Two longitudinal members, eight a year, carry a flooded towed vehicle in seawater; x runs from the nose. They span from the tow plate at x = 70 to 3,310, inner faces 336 mm apart, welded to ribs at 390, 670, 1,445, 1,955, 2,790, 3,070 and 3,300, and hang from the 1,445 and 1,955 ribs under 30.5 kN spread along the pair. At mid-height each takes 8 mm screws from outboard at 313, 417, 1,583, 1,687, 2,520 and 2,720, and M8 threads at 1,500, 2,860, 3,145 and 3,225; M8 pairs sit ±18 mm at 900, 1,300, 2,210 and 2,380, M6 pairs ±33 at 1,050 and 1,190. Rest pins of 8 mm lie 36 below at the first four and the M8-pair stations, and at 2,480.5 and 2,759.5. M12 rods pass 29 mm outboard of the inner face at 274, 468, 530, 800, 1,340, 1,700, 2,080, 2,660 and 2,930; M6 cleats sit 42 outboard at 880, 1,140, 1,390, 1,660, 2,040, 2,440 and 2,720.

Equipment hangs against a flat inner face while rods and cleats need a ledge outboard, so a channel with its back inward does both jobs, and its open side lets a spanner reach every nut. I saw it from 100 × 50 × 8 mm stock of 6061-T6, which welds well and stands seawater under paint.

The longer overhang is 1.375 m. Half of 30.5 kN over 3.24 m gives 4.45 kN m in each beam, and the modulus of 41.8 cm³ brings 106 MPa at the rib, and 116 at the rod holes at 1,340. Beside the rib's weld this alloy yields near 110, so the margin there is thin.

The 8 mm wall gives M6 and M8 screws a full thread without nuts. Both flanges are drilled alike, and the rest-pin holes are repeated above the centreline. The same beam, turned over, then serves port and starboard, so there is one drilling plan and no wrong-handed part.

CAD program (CadQuery, mm):

```python
"""Main beam."""

import cadquery as cq

RIB_T = 20
TAIL_RIB = 3300
BEAM_Y = 168
BEAM_H = 100
BEAM_W = 50
BEAM_T = 8
REST_PIN, REST_DROP = (8, 20), 36  # pins in the webs, on which whatever hangs between the beams is set down
TOW_PLATE_X = 50
BEAM_X = (TOW_PLATE_X + RIB_T, TAIL_RIB + RIB_T / 2)
TIE_Y = 197
TIES = ((530,), (800, 1340), (1700,), (2080, 2660), (2930,))
TRIM_FLOAT_X = 274
CHIN_FLOAT_X = 468
HUNG_SADDLES = (900, 1300, 2210, 2380)
SADDLE_SIDE_Z = 18
JUNCTION_X = (365, 1635)
JUNCTION_SCREW_X = 52
CLEAT_X = (880, 1140, 1390, 1660, 2040, 2440, 2720)
CLEAT_SCREW_Y = 210
NAV_X = 2620
CRADLE_L = 270
CRADLE_SCREW_X = 100
CRADLE_PLAY = 0.5
GAUGE_CLAMPS = (1050, 1190)
CLAMP_SCREW_Z = 33
ANODE_X = (1500, 2860)
WEIGHT = (160, 70, 25)
WEIGHT_X = 3185
CLEARANCE = {3: 3.4, 4: 4.5, 5: 5.5, 6: 6.6, 8: 9, 10: 11, 12: 13.5, 16: 17}
SIDES = (-1, 1)

TIE_STATIONS = [TRIM_FLOAT_X, CHIN_FLOAT_X, *(x for bay in TIES for x in bay)]
JUNCTION_STATIONS = [x + s * JUNCTION_SCREW_X for x in JUNCTION_X for s in SIDES]
CRADLE_STATIONS = [NAV_X + s * CRADLE_SCREW_X for s in SIDES]
REST_STATIONS = [*JUNCTION_STATIONS, *HUNG_SADDLES, *[NAV_X + s * ((CRADLE_L + REST_PIN[0]) / 2 + CRADLE_PLAY) for s in SIDES]]

# holes in the web, as (x, z)
SCREW_WEB = [
    *[(x, 0) for x in JUNCTION_STATIONS + CRADLE_STATIONS],
    *[(x, s * SADDLE_SIDE_Z) for x in HUNG_SADDLES for s in SIDES],
]
REST_WEB = [(x, s * REST_DROP) for x in REST_STATIONS for s in SIDES]
CLAMP_WEB = [(x, s * CLAMP_SCREW_Z) for x in GAUGE_CLAMPS for s in SIDES]
ANODE_WEB = [(x, 0) for x in ANODE_X]
WEIGHT_WEB = [(WEIGHT_X + s * WEIGHT[0] / 4, 0) for s in SIDES]

# holes in the flanges, as (x, y)
TIE_FLANGE = [(x, TIE_Y - BEAM_Y) for x in TIE_STATIONS]
CLEAT_FLANGE = [(x, CLEAT_SCREW_Y - BEAM_Y) for x in CLEAT_X]


def make_main_beam():
    """Both flanges are drilled alike, so that one beam serves either side."""
    inner = BEAM_H / 2 - BEAM_T
    beam = (
        cq.Workplane("YZ", origin=(BEAM_X[0], 0, 0))
        .polyline([
            (0, -BEAM_H / 2), (BEAM_W, -BEAM_H / 2), (BEAM_W, -inner), (BEAM_T, -inner),
            (BEAM_T, inner), (BEAM_W, inner), (BEAM_W, BEAM_H / 2), (0, BEAM_H / 2),
        ])
        .close()
        .extrude(BEAM_X[1] - BEAM_X[0])
    )
    # web
    beam = (
        beam.copyWorkplane(cq.Workplane("XZ", origin=(0, BEAM_T, 0)))
        .pushPoints(SCREW_WEB).circle(CLEARANCE[8] / 2).cutBlind(BEAM_T)
        .pushPoints(REST_WEB).circle(REST_PIN[0] / 2).cutBlind(BEAM_T)
        .pushPoints(CLAMP_WEB).circle(6 / 2).cutBlind(BEAM_T)
        .pushPoints(ANODE_WEB + WEIGHT_WEB).circle(8 / 2).cutBlind(BEAM_T)
    )
    # flanges
    return (
        beam.copyWorkplane(cq.Workplane("XY"))
        .pushPoints(TIE_FLANGE).circle(CLEARANCE[12] / 2).cutBlind(BEAM_H / 2, both=True)
        .pushPoints(CLEAT_FLANGE).circle(6 / 2).cutBlind(BEAM_H / 2, both=True)
    )


result = make_main_beam()
```
